Under a toy quadcopter, this door carries a 33 x 20 x 9 mm, 10.5 g cell that gives off 0.7 W, and opens past 90 degrees for every charge, only with a tool and without loose parts. From the craft's centre, x forward and z up from the belly, the opening runs from x = -24 to 20.9 and is 26.9 mm wide, widening to the belly's 32.4 mm behind x = -21; cradles for 2 mm pins lie on the axis x = 18.3, z = 2.2, between y = ±13.5 and ±15.4, and an M1.6 thread starts at (-24.2, 0, 4.2), in the lower end of the frame's 5.4 mm boss, above a 5.2 mm recess. The cell rests at z = 1 and presses down with 50 N in a 1 m fall; two posts end at z = 5.5 above (0, ±12), and a connector fills the space from x = -21.6 to the cell. 150,000 are needed a year.

The 50 N fall load decides the section. A plain 1 mm plate would be far too weak over the 42.5 mm from hinge to screw. Flanges 1.2 mm thick along both edges bring the stress at the slots to about 300 N mm x 3.5 mm / 46 mm⁴ = 23 MPa. A beam behind the connector takes their load to the screw's boss. The flanges end 0.2 mm under the posts, which stop a push from outside.

Injection-moulded polypropylene is tough enough for falls and daily use. The hinge pins are moulded on, and the mould parts along their axis, so it needs no slides.

An M1.6 x 6 screw sits in the door's own boss, under the frame's. Its thread is driven once through a 1.25 mm collar. Its 1.1 mm neck then runs free there, and the unscrewed thread stops on the collar. Fourteen vents and four fine slots let out the cell's heat.

The model, in FreeCAD:

```python
"""Battery door, drawn where it sits in the craft: the belly, z = 0 in the brief, is at z = 13 here."""

import math
import FreeCAD as App
import Part
from FreeCAD import Vector

BAY_L, BAY_W, BAY_R, BAY_Z = 48, 32.4, 3, 13
DOOR_T = 1
DOOR_W = 26.5
DOOR_FRONT = 20
EAR_X = -21.2
DOOR_Z = BAY_Z + DOOR_T
HINGE_X = 18.3
HINGE_Z = 15.2
PIN_D = 2
PIN_END = 14.8
PIN_CHAMFER = 0.3
FLANGE_T, FLANGE_Z = 1.2, 18.3       # along both edges of the door
BEAM_X, BEAM_STEP_Y = (-23, -21.9), 2.4      # across the door's rear, from the flanges to the screw's boss
DOOR_SCREW_X = -24.2
DOOR_TAB_D = 4.8
DOOR_SCREW_L = 6
DOOR_HEAD = (3, 1)
DOOR_SEAT_Z, COLLAR_D, COLLAR_T, POCKET_D = 13.7, 1.25, 1, 1.9     # the thread backs into the pocket and stops on the collar
INSERT_L = 2.5
INSERT_Z = DOOR_SEAT_Z + DOOR_SCREW_L - INSERT_L      # where the door's boss meets the frame's
VENT_ROWS = (3.5, 9.7)
VENTS = [(-20, VENT_ROWS[0], 3.6, 1.6), (-20.5, VENT_ROWS[1], 2.6, 1.4), (-11.2, VENT_ROWS[1], 13, 2.2),
         *((x, y, length, 2) for x, length in ((3.6, 5.4), (12.8, 4.8)) for y in VENT_ROWS)]   # x, y, length, width
PANEL_X, PANEL_L, PANEL_W, PANEL_DEPTH = -9.4, 12.8, 14.4, 0.25
GRILLE_X, GRILLE_L, GRILLE_W, GRILLE_PITCH = -10, 7, 1, 4
POST_D = 2.8


def lean(height, angle):
    """How far a drafted wall leans over that height."""
    return height * math.tan(math.radians(angle))


def post(z0, z1, d_top):
    """A drafted post that narrows upward."""
    return Part.makeCone(d_top / 2 + lean(z1 - z0, 0.55), d_top / 2, z1 - z0, Vector(0, 0, z0))


def pin(z0, z1, d_tip):
    """A drafted pin or pilot hole with its tip at z1."""
    height = abs(z1 - z0)
    return Part.makeCone(d_tip / 2 + lean(height, 0.55), d_tip / 2, height, Vector(0, 0, z0), Vector(0, 0, z1 - z0))


def prism(points, direction):
    """A closed polygon, extruded."""
    return Part.Face(Part.makePolygon(points + points[:1])).extrude(direction)


def rounded_block(x, length, width, radius, height):
    """A block on the belly, centred on (x, 0), with rounded upright edges."""
    block = Part.makeBox(length, width, height, Vector(x - length / 2, -width / 2, BAY_Z))
    return block.makeFillet(radius, [e for e in block.Edges if e.BoundBox.ZLength > height / 2])


def drafted_block(x0, x1, y0, y1):
    """A block from the door's inside up to the flanges' top, with all four walls drafted."""
    wires = []
    for z in (DOOR_Z, FLANGE_Z):
        d = lean(z - DOOR_Z, 0.6)
        corners = [Vector(x0 + d, y0 + d, z), Vector(x1 - d, y0 + d, z),
                   Vector(x1 - d, y1 - d, z), Vector(x0 + d, y1 - d, z)]
        wires.append(Part.makePolygon(corners + corners[:1]))
    return Part.makeLoft(wires, True, True)


def slot(x, y, length, width):
    """A slot's cutter, through the door."""
    r = width / 2
    a = length / 2 - r
    p1, p2 = Vector(x - a, y - r, BAY_Z), Vector(x + a, y - r, BAY_Z)
    p3, p4 = Vector(x + a, y + r, BAY_Z), Vector(x - a, y + r, BAY_Z)
    wire = Part.Wire([
        Part.LineSegment(p1, p2).toShape(),
        Part.Arc(p2, Vector(x + a + r, y, BAY_Z), p3).toShape(),
        Part.LineSegment(p3, p4).toShape(),
        Part.Arc(p4, Vector(x - a - r, y, BAY_Z), p1).toShape(),
    ])
    return Part.Face(wire).extrude(Vector(0, 0, DOOR_T))


ears = rounded_block(0, BAY_L, BAY_W, BAY_R, DOOR_T)
ears = ears.cut(Part.makeBox(BAY_L, BAY_W + 2, DOOR_T + 2, Vector(EAR_X, -BAY_W / 2 - 1, BAY_Z - 1)))
plate = Part.makeBox(DOOR_FRONT - EAR_X, DOOR_W, DOOR_T, Vector(EAR_X, -DOOR_W / 2, BAY_Z))
plate = plate.makeFillet(0.9, [e for e in plate.Edges
                               if abs(e.CenterOfMass.x - DOOR_FRONT) < 0.01 and abs(e.CenterOfMass.z - BAY_Z) < 0.01])
tab = Part.makeCylinder(DOOR_TAB_D / 2, DOOR_T, Vector(DOOR_SCREW_X, 0, BAY_Z))
door = plate.multiFuse([ears, tab]).removeSplitter()

# flanges, which stiffen the door and bear on the side posts when it is pushed in, and the hinge pins
front = HINGE_X + PIN_D / 2 + 0.2
profile = [(BEAM_X[0] + 0.3, DOOR_Z), (front, DOOR_Z), (front - 0.05, HINGE_Z + PIN_D / 2),
           (front - 3, FLANGE_Z), (-POST_D, FLANGE_Z), (BEAM_X[0] + 0.3, INSERT_Z - 0.5)]
flange = prism([Vector(x, DOOR_W / 2, z) for x, z in profile], Vector(0, -FLANGE_T - 0.1, 0))
flange = flange.common(drafted_block(-BAY_L / 2, BAY_L / 2, DOOR_W / 2 - FLANGE_T, DOOR_W / 2))
stub = Part.makeCylinder(PIN_D / 2, PIN_END - DOOR_W / 2 + FLANGE_T / 2,
                         Vector(HINGE_X, PIN_END, HINGE_Z), Vector(0, -1, 0))
stub = stub.makeChamfer(PIN_CHAMFER, [e for e in stub.Edges if abs(e.CenterOfMass.y - PIN_END) < 0.01])
sides = [flange, stub]
sides += [s.mirror(Vector(0, 0, 0), Vector(0, 1, 0)) for s in sides]

# a beam that carries the flanges' load to the screw's boss, and steps down under the frame's
half = [(DOOR_W / 2 - 0.2, DOOR_Z), (DOOR_W / 2 - 0.25, INSERT_Z - 0.5),
        (BEAM_STEP_Y + 1, FLANGE_Z), (BEAM_STEP_Y, INSERT_Z)]
profile = half + [(-y, z) for y, z in reversed(half)]
beam = prism([Vector(BEAM_X[0], y, z) for y, z in profile], Vector(BEAM_X[1] - BEAM_X[0], 0, 0))
beam = beam.common(drafted_block(BEAM_X[0], BEAM_X[1], -DOOR_W / 2, DOOR_W / 2))

# the boss, with the seat of the screw's head, the collar and the pocket
screw = Vector(DOOR_SCREW_X, 0, 0)
boss = post(DOOR_Z, INSERT_Z, DOOR_TAB_D - 2 * lean(INSERT_Z - DOOR_Z, 0.55)).translated(screw)
door = door.multiFuse(sides + [beam, boss]).removeSplitter()
for cutter in (pin(BAY_Z, DOOR_SEAT_Z, DOOR_HEAD[0] + 0.3),
               pin(INSERT_Z, DOOR_SEAT_Z + COLLAR_T, POCKET_D),
               Part.makeCylinder(COLLAR_D / 2, COLLAR_T, Vector(0, 0, DOOR_SEAT_Z))):
    door = door.cut(cutter.translated(screw))

door = door.cut(rounded_block(PANEL_X, PANEL_L, PANEL_W, 0.8, PANEL_DEPTH))

slots = [slot(x, side * y, length, width) for x, y, length, width in VENTS for side in (1, -1)]
slots += [slot(GRILLE_X, (i - 1.5) * GRILLE_PITCH, GRILLE_L, GRILLE_W) for i in range(4)]
door = door.cut(Part.makeCompound(slots))

result = door.removeSplitter()
Part.show(result)
```
